The cable compartment of a 10 kV cubicle needs a door that can also be lifted off. The cubicle is 500 mm wide, with front flanges 35 mm wide on both sides. The compartment may be covered from 90 to 1,110 mm above the cubicle's foot; a fixed cover begins above. The hinge axis stands 241 mm left of the middle and 12 mm ahead of the flanges. A quarter-turn latch, for a 22.5 mm hole with flats 20.2 mm apart, sits 149 mm right of the middle at a height of 500 mm. Through a clear pane of 240 x 150 mm, centred at 880 mm, staff check the contacts before opening. A hasp, welded behind the sheet at 1,075 mm, hooks round a 12 mm interlock bolt and keeps the door shut until the switch is earthed; to clear that bolt, a lifted door moves 17 mm to the right. The door is moved by hand, with about 20 N, indoors. At two per station, 400 are made a year.

Hand loads are small, so the door needs stiffness more than strength. I cut it from 1.5 mm DC01 and fold all four edges back by 20 mm, which keeps a sheet of about 6 kg flat without a frame.

It is 464 mm wide and laps each 35 mm flange by 17 mm. It runs from 95 to 1,105 mm, inside the permitted height and clear of the cover above. Its front stands 21 mm ahead of the flanges, so the folded rim stops 1 mm short of them and doesn't scrape. The inside bend radius is 2 mm.

The interlock has a weak spot. The hinges part after 26 mm of lift, and a shut door lifted that far and moved 17 mm to the right is off the bolt, even with the switch live. Only the fixed cover prevents this. It begins 7 mm above the door, but it is 2 mm thick and the rim stands 1 mm off the flanges, so it laps the rim by just 2 - 1 = 1 mm. That is too little to trust with welded hinges and thin sheet. The cover needs a small steel angle welded to the middle of its lower edge, reaching 10 mm forward over the rim. The open door swings clear of it and still lifts off.

The latch hole has its two flats upright, which keep the latch from turning. The window is 200 x 110 mm, so the pane overlaps it by 20 mm on every side for a bonded seam behind the sheet. Its corners are rounded by 15 mm.

The model, in CadQuery:

```python
"""Cable door."""

import cadquery as cq

INNER_DOOR_DEPTH = 20
INNER_DOOR_T = 1.5
INNER_DOOR_BEND = 2
INNER_DOOR_FACE = -21
LATCH_HOLE = 22.5
LATCH_FLATS = 20.2
LATCH_IN = 66
MV_W = 500
DOOR_EDGE = 18
CABLE_DOOR_W = MV_W - 2 * DOOR_EDGE
CABLE_DOOR_Z = (95, 1105)
PANE = (200, 110)
PANE_Z = 880
CABLE_LATCH_Z = 500
BOLT_ROD_D = 12
HASP_HOOK = 8
HASP_SHIFT = BOLT_ROD_D / 2 + 3 + HASP_HOOK  # the latch sits this much further in: the travel that unhooks a lifted door's hasp from the interlock bolt


def folded(across, along, depth, t, r):
    """Sheet with two opposite edges folded up, with the inside radius r."""
    outside = (
        cq.Workplane("XY")
        .box(across, along, depth, centered=(True, True, False))
        .edges("|Y and <Z")
        .fillet(r + t)
    )
    inside = (
        cq.Workplane("XY", origin=(0, 0, t))
        .box(across - 2 * t, along, depth, centered=(True, True, False))
        .edges("|Y and <Z")
        .fillet(r)
    )
    return outside.cut(inside)


def tray(width, height, depth, t, r):
    """A sheet with its four edges folded one way and its corners relieved; the origin lies on its outer face."""
    relief = 2 * (t + r)
    sides = folded(width, height - relief, depth, t, r)
    ends = folded(height, width - relief, depth, t, r).rotate((0, 0, 0), (0, 0, 1), 90)
    return sides.union(ends)


def inner_door(width, heights):
    return (
        tray(width, heights[1] - heights[0], INNER_DOOR_DEPTH, INNER_DOOR_T, INNER_DOOR_BEND)
        .rotate((0, 0, 0), (1, 0, 0), -90)
        .translate((0, INNER_DOOR_FACE, sum(heights) / 2))
    )


def latch_hole(width, z, shift=0):
    plane = cq.Workplane("XZ", origin=(width / 2 - LATCH_IN - shift, 0, z))
    flats = plane.rect(LATCH_FLATS, LATCH_HOLE + 1).extrude(-INNER_DOOR_FACE)
    return plane.circle(LATCH_HOLE / 2).extrude(-INNER_DOOR_FACE).intersect(flats)


def window(point, width, height, r=3, length=20):
    """Opening with round corners, centred on its point."""
    return cq.Workplane("XY").box(width, length, height).edges("|Y").fillet(r).translate(point)


result = (
    inner_door(CABLE_DOOR_W, CABLE_DOOR_Z)
    .cut(latch_hole(CABLE_DOOR_W, CABLE_LATCH_Z, HASP_SHIFT))
    .cut(window((0, INNER_DOOR_FACE, PANE_Z), *PANE, r=15))
)
```
